Upper deck of a six-rotor aircraft's centre body, under a rain cover; 150 a year. Datum: centre, x right as seen from the front, y aft, mm.

- Arm sockets below, mouths at (±227, 0) and (±169.4, ±167.5), the latter 25° off y: four M4 each, 11 and 23 inboard, 23 either side. Each arm pushes 2.1 kN in-plane.
- M4 posts: (±188, ±85), (±72, −91), (±72, 131).
- Wall tabs 20 × 1.5: (±50, ±183.7); (±201.4, ±123.7) and (±217.9, ±55.7), these 13.7° off y.
- Battery sockets 36 × 18: x −58, 0, 58, y 149; M3 at ±23.
- Mast, M10: (242, 52).
- Cover's 4 mm rivets: (±85, −174), (±107, −174), (±11, 174).
- A 100 × 60 circuit board below must come out; its screws: (±45, −111), (±45, −161). A 316 × 238 tray at (0, 20) covers any opening.

The deck works in its own plane, so a thin, strong sheet does the job: 2 mm 7075-T6, laser-cut and anodised. An arm's 2.1 kN over four screws is 525 N each, or 525 / (4 × 2) = 66 MPa in bearing.

The outline joins the socket mouths with straight edges. One rounded ear reaches out on the right to carry the mast beside the cover.

The middle is open, 300 × 160 with 12 mm corners. That passes the circuit board and a hand, and the tray still overlaps it by 8 mm at the sides and 39 mm front and rear. The board's screws lie under the front strip, so four 8 mm holes let a driver down to them.

Wall slots are 20.3 × 1.8, which gives the tabs 0.3 of play. No hole is tapped or countersunk, so the laser does all the cutting in one setting.

The part in build123d (millimetres):

```python
"""Top plate."""

from math import atan, cos, degrees, radians, sin
from build123d import *

ARM_Z = 720
ROTOR_R = 950
ROOT_R = 227
HEADINGS = (0, 65, 115, 180, 245, 295)  # the front and rear arms stand 25 degrees off the flight line
PLATE_T = 2
BODY_GAP = 62
BOTTOM_Z = ARM_Z - BODY_GAP / 2 - PLATE_T
FLOOR_Z = BOTTOM_Z + PLATE_T
DECK_Z = FLOOR_Z + BODY_GAP + PLATE_T
WALL_T, WALL_SET, WALL_WING = 1.5, 2, 15
SEAL_T = 2
SEAL_PRESS = 0.7
TAB_W, TAB_PLAY = 20, 0.3
END_TABS, SIDE_TABS = (-50, 50), (-35, 35)
HATCH = (300, 160, 20)  # length, width, y
EDGE_SPACERS = [(x, y) for x in (-188, 188) for y in (-85, 85)]
CLEAR = {2.5: 2.9, 3: 3.4, 4: 4.5, 5: 5.5, 6: 6.6, 8: 9}
ROOT_W = 60
ROOT_SCREWS = [(x, y) for x in (-11, -23) for y in (-23, 23)]
HINGE_X = 96
HINGE_RIVET = 11
LEAF_T = 1.5
HINGE_OUT = 4.5
LEAF_RIVET_Y = 17
PACK_Y = 20
TRAY_SCREW = (72, 111)
TRAY_SCREWS = [(sx * TRAY_SCREW[0], PACK_Y + sy * TRAY_SCREW[1]) for sx in (-1, 1) for sy in (-1, 1)]
PLUG_XS = (-58, 0, 58)
PLUG_Y = 149
PLUG_BODY = (36, 18)
PLUG_SCREW = 23
BOARD_Y = -136
BOARD_HOLES = [(x, y) for x in (-45, 45) for y in (-25, 25)]
MAST_AT = (242, 52)
FROM_BASE = (Align.CENTER, Align.CENTER, Align.MIN)
CUT = Mode.SUBTRACT


def polar(r, angle):
    return r * cos(radians(angle)), r * sin(radians(angle))


def outline(points, plane=Plane.XY):
    """A sketch through corners (u, v), or (u, v, radius) where one is rounded."""
    with BuildSketch(plane) as sketch:
        corners = [p[:2] for p in points]
        turn = sum(a[0] * b[1] - b[0] * a[1] for a, b in zip(corners, corners[1:] + corners[:1]))
        Polygon(*(corners if turn > 0 else corners[::-1]), align=None)
        for u, v, *radius in points:
            if radius and radius[0]:
                fillet(sketch.vertices().sort_by_distance((u, v, 0))[0], radius[0])
    return sketch.sketch


def both_sides(half):
    """The corners of an outline that is symmetric about u = 0."""
    return list(half) + [(-p[0], *p[1:]) for p in half[::-1] if p[0]]


ARMS = [Pos(*polar(ROTOR_R, 60 * k), ARM_Z) * Rot(0, 0, heading) * Pos(-ROTOR_R, 0, 0) for k, heading in enumerate(HEADINGS)]
ROOTS = [arm * Pos(ROOT_R, 0, 0) for arm in ARMS]


def point(place, *at):
    return (place * Pos(*at)).position


BODY_QUARTER = [tuple(point(ROOTS[k], 0, y, 0))[:2] for k, y in ((0, ROOT_W / 2), (1, -ROOT_W / 2), (1, ROOT_W / 2 + WALL_WING))]
BODY_OUTLINE = both_sides([(x, -y) for x, y in BODY_QUARTER[::-1]] + BODY_QUARTER)
END_X, END_Y = BODY_QUARTER[2]
END_WALLS = [Rot(0, 0, turn) * Pos(0, -END_Y + WALL_SET, ARM_Z) for turn in (0, 180)]
SIDE_LEAN = degrees(atan((BODY_QUARTER[0][0] - BODY_QUARTER[1][0]) / (BODY_QUARTER[1][1] - BODY_QUARTER[0][1])))
WALL_SHORT = [(SEAL_T - SEAL_PRESS + (WALL_SET + WALL_T) * sin(radians(lean))) / cos(radians(lean)) for lean in (SIDE_LEAN, HEADINGS[1] - SIDE_LEAN)]
SIDE_WALLS = []
for sx, sy in ((1, 1), (-1, 1), (-1, -1), (1, -1)):
    a, b = (Vector(sx * x, sy * y, ARM_Z) for x, y in BODY_QUARTER[:2])
    SIDE_WALLS.append(Location(Plane(origin=(a + b) / 2 - (b - a).normalized() * (WALL_SHORT[1] - WALL_SHORT[0]) / 2, x_dir=(b - a) * sx * sy)) * Pos(0, WALL_SET, 0))
HINGE_AT = (0, -END_Y - HINGE_OUT, DECK_Z + LEAF_T)


def holes(d, places, depth, z=0):
    with BuildSketch(Plane.XY.offset(z)) as pattern:
        with Locations(*places):
            Circle(d / 2)
    extrude(pattern.sketch, amount=depth, mode=CUT)


def xy(place, *at):
    return tuple(point(place, *at))[:2]


LEAVES = [Pos(x, 0, 0) * Pos(*HINGE_AT) for x in (-HINGE_X, HINGE_X)] + [Rot(0, 0, 180) * Pos(*HINGE_AT)]  # two hinges, and the hasp behind


def centre_plate(mast):
    """The outline, with the mast's ear if asked for, slots for the walls' tabs, holes for sockets and posts."""
    with BuildPart() as plate:
        with BuildSketch():
            add(outline(BODY_OUTLINE))
            if mast:
                x, y = MAST_AT
                add(outline([(x - 45, y - 80), (x + 18, y, 13), (x - 45, y + 80)]))
        extrude(amount=PLATE_T)
        tabs = [wall * Pos(x, WALL_T / 2, 0) for walls, xs in ((END_WALLS, END_TABS), (SIDE_WALLS, SIDE_TABS)) for wall in walls for x in xs]
        with Locations(*[Pos(0, 0, -ARM_Z) * tab for tab in tabs]):
            Box(TAB_W + TAB_PLAY, WALL_T + TAB_PLAY, PLATE_T, align=FROM_BASE, mode=CUT)
        holes(CLEAR[4], [xy(root, x, y, 0) for root in ROOTS for x, y in ROOT_SCREWS] + TRAY_SCREWS + EDGE_SPACERS, PLATE_T)
    return plate.part


with BuildPart() as plate:
    add(centre_plate(True))
    with BuildSketch():
        with Locations((0, HATCH[2])):
            RectangleRounded(*HATCH[:2], 12)
        with Locations(*[(x, PLUG_Y) for x in PLUG_XS]):
            Rectangle(PLUG_BODY[0] + 0.4, PLUG_BODY[1] + 0.4)
    extrude(amount=PLATE_T, mode=CUT)
    holes(10.3, [MAST_AT], PLATE_T)
    holes(8, [(x, BOARD_Y + y) for x, y in BOARD_HOLES], PLATE_T)  # for a driver to the power board, which comes out through the hatch
    holes(CLEAR[3], [(x + side * PLUG_SCREW, PLUG_Y) for x in PLUG_XS for side in (-1, 1)], PLATE_T)
    holes(4.2, [xy(leaf, side * HINGE_RIVET, LEAF_RIVET_Y, 0) for leaf in LEAVES for side in (-1, 1)], PLATE_T)

result = plate.part
```
